Inside each soft nose pad of a pair of sunglasses sits a stiff core, which hangs the pad on the frame.

Datum: axis of the pad screw.

- Screw: 1.0 mm diameter, crossing a metal box.
- Box: opening 1.4 mm wide along the screw and 3.3 mm high; its mouth is 1.3 mm from the datum on the nose side.
- Pad: clear silicone, an oval 13 x 7.5 mm and 2.2 mm thick, with its middle plane 2.9 mm from the datum. It is moulded round this part and must neither peel off nor turn on it.
- The pad should rock about 12 degrees either way on the screw, and wobble slightly sideways, to settle on the nose.
- Load: half the glasses' weight, 0.17 N.
- The part shows through the silicone, so it should be inconspicuous.
- Sweat and skin oils.
- 60,000 a year.

Because it shows through the pad, the insert is uncoloured PA6, injection moulded in one piece: an oval plate with a flat stem. PA6 is not quite clear: 1 mm of it is translucent and slightly milky, so the plate still shows faintly.

The plate is 10.5 × 5.2 mm and 1 mm thick. It backs over half of the pad's area and leaves 0.6 mm of silicone on each face. Its oval shape keeps the pad from turning. Silicone flows through two 1.3 mm holes, 7 mm apart, and ties the two faces of the pad together, so the hold does not rely on adhesion.

The stem is 1.1 mm thick in the 1.4 mm opening, which allows the slight sideways wobble. It is 2.7 mm high in 3.3 mm, with a rounded end, so it can rock until it meets the box's walls. Its 1.4 mm eye hangs loosely on the 1.0 mm screw.

The mould parts in the middle of the plate, and a side pin forms the eye.

The part in OpenSCAD (millimetres):

```openscad
// Pad insert.

$fn = 96;

PAD_SCREW_CLEAR = 1.4; // the stem hangs loose on the screw
// the flat stem of the usual screw-in pad
STEM_T = 1.1;
STEM_H = 2.7;
// an oval plate that backs the silicone and keeps it from turning
CORE_L = 10.5;
CORE_W = 5.2;
CORE_T = 1;
// the silicone runs through, which ties its two faces together
CORE_HOLE_D = 1.3;
CORE_HOLE_PITCH = 7;
PAD_OFF = 2.9;

module core() {
    translate([0, -PAD_OFF, 0])
        rotate([90, 0, 0])
            linear_extrude(CORE_T, center = true)
                difference() {
                    scale([CORE_W / 2, CORE_L / 2]) circle(r = 1);
                    for (y = [-CORE_HOLE_PITCH / 2, CORE_HOLE_PITCH / 2])
                        translate([0, y]) circle(d = CORE_HOLE_D);
                }
}

module stem() {
    rotate([90, 0, 90])
        linear_extrude(STEM_T, center = true)
            difference() {
                union() {
                    translate([-PAD_OFF, -STEM_H / 2]) square([PAD_OFF, STEM_H]);
                    circle(d = STEM_H);
                }
                circle(d = PAD_SCREW_CLEAR);
            }
}

union() {
    core();
    stem();
}
```
